This part closes the front of a robot's hull and carries the turret of its arm.

Datum: turret axis, at the hull's rim.
- **Hull:** 206 mm wide; M4 threads at ±99 mm across, 50 ahead and 85 behind, and at ±72, 84 ahead.
- **Turret pedestal:** foot 180 mm in diameter, 60 mm above the rim; four M5 screws on a 166 mm circle at 45°; two 5 mm dowels at ±83 across. It must cover every opening below it.
- **Hanging from the pedestal:** a 72 mm pulley on the axis, and a 60 mm motor 60 mm behind it on two 10 mm legs, 36 mm to either side.
- **Zero mark:** one M5 screw at 99 mm radius, 35° from across toward the rear.
- **Camera on the nose, 90 mm ahead:** M3 screws at ±27, 13 mm up; a 6.5 mm cable hole 10.5 mm up.
- **Rear deck:** butts 105 mm behind; a gasket needs a flat land below the joint.
- Tilting moment up to 400 Nm. IP65. 60 a year.

A tilting moment of 400 Nm on a foot 60 mm above the rim calls for a stiff box. I mill it in one piece from 6061-T6, so the box itself has no seam to seal.

A 6 mm flange lies on the rim. The box on it is hollowed from below, leaving a 10 mm roof and 7 mm side walls. The nose wall is 9 mm, for the camera's threads. The 7 mm rear wall gives the gasket its land.

A 140 mm hole passes the pulley, and an 88 × 45 mm window behind it passes the motor's legs. The window's corners reach 83 mm from the axis, so the 90 mm radius foot still covers them by over 6 mm. From below, a 64 mm recess clears the motor.

If the foot tilts about its edge, the farthest M5 screw takes up to about 1.5 kN. The dowel holes are undersized by 0.02 mm, for a press fit.

CAD program (OpenSCAD, mm):

```openscad
// Front deck.

$fn = 192;
eps = 0.01;

AXLE_Y = 210;
TURRET_Y = -AXLE_Y;
CLEAR_M4 = 4.5;
TAP_DEPTH_M5 = 13;
PRESS = 0.02;
BELT_PITCH = 3;
WHEEL_TEETH = 72;
PINION_TEETH = 16;
BELT_LENGTH = 264;
CAMERA_GROMMET = 6.5;  // hole
HULL_HALF = 103;
HULL_WALL = 8;
NOSE_Y = -298;
DECK_JOINT = -105;
RIM_X = HULL_HALF - HULL_WALL / 2;
DECK = 6;
FRONT_SCREWS = [
    for (s = [1, -1]) each [
        [s * RIM_X, -50],
        [s * RIM_X, 85],
        [s * 72, NOSE_Y + HULL_WALL / 2 - TURRET_Y]
    ]
];
FRONT_DECK_HIGH = 60;
FRONT_DECK_NOSE = -90;
NOSE_CAMERA_SCREWS = [[-27, 13], [27, 13]];
NOSE_CAMERA_CABLE = [0, 10.5];
PEDESTAL_SCREWS = 166;
PEDESTAL_DOWELS = [[-83, 0], [83, 0]];
LUG_R = 99;
LUG_ANGLE = 35;

back = DECK_JOINT - TURRET_Y;
nose = FRONT_DECK_NOSE;
top = FRONT_DECK_HIGH;

// The centres that a stock belt of that length asks for.
function belt_centres(wheel, pinion, length) =
    let (
        large = wheel * BELT_PITCH / PI,
        small = pinion * BELT_PITCH / PI,
        straight = length - PI * (large + small) / 2
    )
    round((straight + sqrt(pow(straight, 2) - 2 * pow(large - small, 2))) / 4 * 10) / 10;

function polar(radius, angle) = radius * [cos(angle), sin(angle)];

function circle_of(pcd, count, first = 0) =
    [for (k = [0 : count - 1]) polar(pcd / 2, first + 360 * k / count)];

function unit(v) = v / norm(v);

function turned(v, a) = [v.x * cos(a) - v.y * sin(a), v.x * sin(a) + v.y * cos(a)];

// A face through corners [x, y, r]; r rounds the corner.
module outline(corners, steps = 24) {
    n = len(corners);
    points = [for (c = corners) [c.x, c.y]];
    polygon([
        for (k = [0 : n - 1])
            let (
                here = points[k],
                r = corners[k][2],
                before = unit(points[(k + n - 1) % n] - here),
                on = unit(points[(k + 1) % n] - here),
                half = acos(before * on) / 2,
                centre = here + unit(before + on) * r / sin(half),
                start = here + before * r / tan(half) - centre,
                sweep = sign(cross(on, before)) * (180 - 2 * half),
                count = r > 0 ? steps : 0
            )
            for (i = [0 : count])
                centre + turned(start, count > 0 ? sweep * i / count : 0)
    ]);
}

module rectangle(x0, x1, y0, y1, corner = 0) {
    outline([[x0, y0, corner], [x1, y0, corner], [x1, y1, corner], [x0, y1, corner]]);
}

// Upright holes between two heights, open at both ends.
module holes(points, d, low, high) {
    for (at = points)
        translate([at.x, at.y, low - eps])
            cylinder(d = d, h = high - low + 2 * eps);
}

// Holes through the nose wall, at [x, z].
module nose_holes(points, d) {
    for (at = points)
        translate([at.x, nose - eps, at.y])
            rotate([-90, 0, 0])
                cylinder(d = d, h = 9 + 2 * eps);
}

module body_outline() {
    outline([
        [-94, back, 4], [-94, -22, 50], [-46, nose, 22],
        [46, nose, 22], [94, -22, 50], [94, back, 4]
    ]);
}

module body(chamfer = 1) {
    hull() {
        linear_extrude(top - chamfer) body_outline();
        linear_extrude(top) offset(delta = -chamfer) body_outline();
    }
}

module deck() {
    difference() {
        union() {
            body();
            linear_extrude(DECK)
                outline([
                    [-HULL_HALF, back, 0], [-HULL_HALF, nose, 6],
                    [HULL_HALF, nose, 6], [HULL_HALF, back, 0]
                ]);
        }

        translate([0, 0, -eps])
            linear_extrude(top - 10 + eps)
                outline([
                    [-87, back - 7, 10.5], [-87, -20, 43], [-42, nose + 9, 15],
                    [42, nose + 9, 15], [87, -20, 43], [87, back - 7, 10.5]
                ]);
        holes([[0, 0]], 140, 0, top);

        // turret motor
        translate([0, 0, -eps])
            linear_extrude(top + 2 * eps)
                rectangle(-44, 44, 30, 75, 10.5);
        translate([0, belt_centres(WHEEL_TEETH, PINION_TEETH, BELT_LENGTH), -eps])
            cylinder(d = 64, h = top - 8 + eps);

        for (at = circle_of(PEDESTAL_SCREWS, 4, 45))
            translate([at.x, at.y, top - TAP_DEPTH_M5])
                cylinder(d = 5, h = TAP_DEPTH_M5 + eps);
        holes(PEDESTAL_DOWELS, 5 - PRESS, top - 10, top);
        holes([polar(LUG_R, LUG_ANGLE)], 5, top - 10, top);
        holes(FRONT_SCREWS, CLEAR_M4, 0, DECK);
        nose_holes(NOSE_CAMERA_SCREWS, 3);
        nose_holes([NOSE_CAMERA_CABLE], CAMERA_GROMMET);
    }
}

deck();
```
